Hot soup and drinks travel in the compartments of a hotel robot, and now and then one tips over. We want a loose insert that catches half a litre and that staff can lift out and wash.

Datum: the compartment's floor. Its flat part is 239 wide and 332 deep. At the sides the floor runs up into the walls with a radius of about 18, and at the back with a radius of 8. Across the front stands a fixed lip 12 high, 7 mm beyond the flat part. The floor falls toward the front by 0.7°. The mouth is 275 wide and 260 high, and the insert goes in over the lip.

It must carry 10 kg of goods while lying on the floor, and leave room for a carton 280 × 200. It meets hot food, grease and a dishwasher. 4,000 a year.

Grease, heat and washing point to polypropylene. The shape is a plain shallow dish, so a hot sheet drawn into one hollow tool makes it, at far less tool cost than a moulding.

The base is 325 × 235 mm, so it lies on the flat floor and not on the rounded corners; the goods' weight then goes straight down. The sides lean out by 15°, which lets the part leave its tool and follows the compartment's rounding. At the rim it measures about 341 × 251 mm, which clears the walls.

The wall is 2 mm and the height 30 mm. The tray lies behind the lip, so it cannot slide out by itself. Inside, the floor is 322 × 232 mm, enough for the carton.

The floor's slope takes about 4 mm of depth at the back, so the mean depth is 26 mm. The mean section, with the sides' lean, is about 329 × 239 mm, and a carton standing in the tray takes up 280 × 200 mm of it. That leaves (329 × 239 − 280 × 200) × 26 mm, well over half a litre. The carton sets the height: a tray 18 mm high, with a mean depth of 14 mm, holds about 1 litre when empty, but beside the carton it has room for less than 0.3 litre of soup and misses the half litre by over 0.2 litre. The base's edge has a 4 mm radius inside, so the corners wipe clean.

CAD program (OpenSCAD, mm):

```openscad
// Spill tray.

$fn = 96;

SPILL_TRAY = [345, 255, 30];  // so high that half a litre fits beside a carton
SPILL_WALL = 2;
SPILL_SLOPE = 15;

eps = 0.01;
arc_steps = 15;

// A quarter of the room's outline, turned about the axis of its corner.
module spill_corner(inset, past = 0) {
    height = SPILL_TRAY[2];
    side = inset * tan(45 - SPILL_SLOPE / 2);
    corner = 20 - side;
    r = 6 - inset;
    arc_x = corner - r * tan(45 - SPILL_SLOPE / 2);
    top = corner + (height - inset + past) * tan(SPILL_SLOPE);

    rotate_extrude()
        polygon(concat(
            [[0, inset]],
            [for (i = [0 : arc_steps])
                let (a = -90 + i * (90 - SPILL_SLOPE) / arc_steps)
                [arc_x + r * cos(a), inset + r + r * sin(a)]],
            [[top, height + past], [0, height + past]]
        ));
}

module spill_room(inset, past = 0) {
    x = (SPILL_TRAY[0] - 20) / 2 - 20;
    y = (SPILL_TRAY[1] - 20) / 2 - 20;

    hull()
        for (i = [-1, 1], j = [-1, 1])
            translate([i * x, j * y, 0])
                spill_corner(inset, past);
}

difference() {
    spill_room(0);
    spill_room(SPILL_WALL, past = eps);
}
```
